In a welding positioner's chuck, a heavy scroll ring turns on the body's hub and would drop off it. This part keeps it up. Heights are above the table, radii from the chuck's axis.

- Hub: its end face is at 22.9 mm, between 320 and 349.8 mm diameter, with six M6 threads on 335 mm, the first at 30°. A foot of 320 mm diameter goes on down to the table.
- Scroll: bore 350 mm, outside 456 mm, underside at 23 mm. A ceiling lets it rise 0.1 mm. It must turn freely by hand.
- Four levers under the scroll begin at 190 mm radius and lie between 17 and 25 mm high.
- Load: scroll and levers weigh 11 kg. A hand may also press 220 N down on a lever's end at 339 mm.
- The chuck is tilted up to 90°, among grease and grinding dust.
- 300 a year are needed.

A flat ring, laser-cut from 6 mm S235, is enough to hold up 11 kg.

Its 376 mm outside reaches (376 − 350) / 2 = 13 mm under the scroll and stays 2 mm short of the levers, which lie at the same height. The 320.5 mm bore slips over the foot. Six 6.6 mm holes on 335 mm take M6 screws into the hub's end face. The ring's top is then at 22.9 mm, 0.1 mm below the scroll, so tightening the screws can't clamp it.

A hand on a lever tips the scroll against the ring on that side and against the chuck's ceiling on the other: 220 × (339 + 228) / (188 + 228) = 300 N. With its share of the weight that makes 360 N. The hub lies above the ring, so only the screws hold it up, and the worst place for this load is midway between two of them, which are 167.5 mm apart. Taken as a straight beam that merely rests on both, the ring is (376 − 320.5) / 2 = 27.75 mm wide and the stress is 360 × 167.5 / 4 / (27.75 × 6² / 6) = 91 MPa. The load also twists the ring, but the screws clamp the beam's ends, which relieves it by more. S235 yields at 235 MPa, so 6 mm is enough.

The part in build123d (millimetres):

```python
"""Retaining ring; z = 0 is its underside, 16.9 mm above the table."""

from math import cos, radians, sin
from build123d import *

CLEAR = {3: 3.4, 4: 4.5, 5: 5.5, 6: 6.6, 8: 9, 10: 11, 12: 13.5}
CHUCK_FOOT_D = 320
RETAINER_D = 376
RETAINER_T = 6
RETAINER_PCD = 335


def polar(r, angle):
    return r * cos(radians(angle)), r * sin(radians(angle))


def circle_of(pcd, count, start=0):
    return [polar(pcd / 2, start + 360 * k / count) for k in range(count)]


def circles(plane, d, spots=((0, 0),), bore=0):
    with BuildSketch(plane) as sketch:
        with Locations(*spots):
            Circle(d / 2)
            if bore:
                Circle(bore / 2, mode=Mode.SUBTRACT)
    return sketch.sketch


def cut(sketch, depth, both=False):
    extrude(sketch, amount=depth, both=both, mode=Mode.SUBTRACT)


def drill(plane, d, depth, spots=((0, 0),), both=False):
    cut(circles(plane, d, spots), depth, both)


with BuildPart() as ring:
    extrude(circles(Plane.XY, RETAINER_D, bore=CHUCK_FOOT_D + 0.5), amount=RETAINER_T)
    drill(Plane.XY, CLEAR[6], RETAINER_T, circle_of(RETAINER_PCD, 6, 30))

result = ring.part
```
